In a finger therapy machine, a rod carries the motion from a turning hub to a block that holds a sideways bar. Measure along the rod from the hub's clamping screw: the round hub's 8.1 mm hole runs from -24 to 24 mm at mid-height, but only from -21 to 21 along the rod's top, and the block's 8.1 mm hole from 103 to 115. Each has an M5 screw that presses on the rod, the hub's from above at 0, the block's from below at 109. At worst 81 N acts at the bar, 65 mm to the side, so the rod is bent and twisted at every stroke. Staff must be able to set the reach 8 mm longer or 15 mm shorter. The rod is in view and gets wiped; 500 are made a year.

At the hub's edge the load bends the rod with 81 x 88 = 7,100 N mm, and the offset twists it with 5,300 N mm. On 8 mm of round bar that is 142 MPa in bending and 53 in shear, repeated for years, so I choose heat-treated 42CrMo4 and plate it with chrome.

A screw on a round surface would let the twist turn the rod. I mill two flats, 0.8 mm deep, on opposite sides to suit the screws. The outer one is 6 mm long and fixes the block's place. The hub's is 34 mm long, so the reach can grow by about 10 mm or shrink by 20. Normally it ends 1 mm outside the hub's round edge, and bending on the flattened section is about 160 MPa; at the longest reach 9 mm of it is outside, and bending rises to about 180 MPa.

The rod is 161 mm long: 42 mm of tail still fills the hub at the longest reach, and the nose passes the block by 4 mm.

CAD program (CadQuery, mm):

```python
"""Crank rod. z runs from the tail's end to the nose, with the hub's screw at z = 42; x points up."""

import cadquery as cq

CRANK_D = 8
CRANK_TAIL, CRANK_REACH, CRANK_NOSE, CRANK_FLAT = 42, 109, 10, 0.8
NOSE_FLAT_L = 6  # the end block's screw bears on this flat, which takes the twist from the overhung cross bar
CRANK_L, CRANK_FLAT_AT, CRANK_FLAT_L = CRANK_TAIL + CRANK_REACH + CRANK_NOSE, CRANK_TAIL + 5, 34

hub_flat = cq.Workplane("XY").box(2, CRANK_D, CRANK_FLAT_L, centered=(False, True, True)).translate(
    (CRANK_D / 2 - CRANK_FLAT, 0, CRANK_FLAT_AT)
)
nose_flat = cq.Workplane("XY").box(2, CRANK_D, NOSE_FLAT_L, centered=(False, True, True)).translate(
    (CRANK_FLAT - CRANK_D / 2 - 2, 0, CRANK_TAIL + CRANK_REACH)
)

rod = (
    cq.Workplane("XY")
    .circle(CRANK_D / 2)
    .extrude(CRANK_L)
    .edges("%CIRCLE")
    .chamfer(0.5)
    .cut(hub_flat)
    .cut(nose_flat)
)

result = rod
```
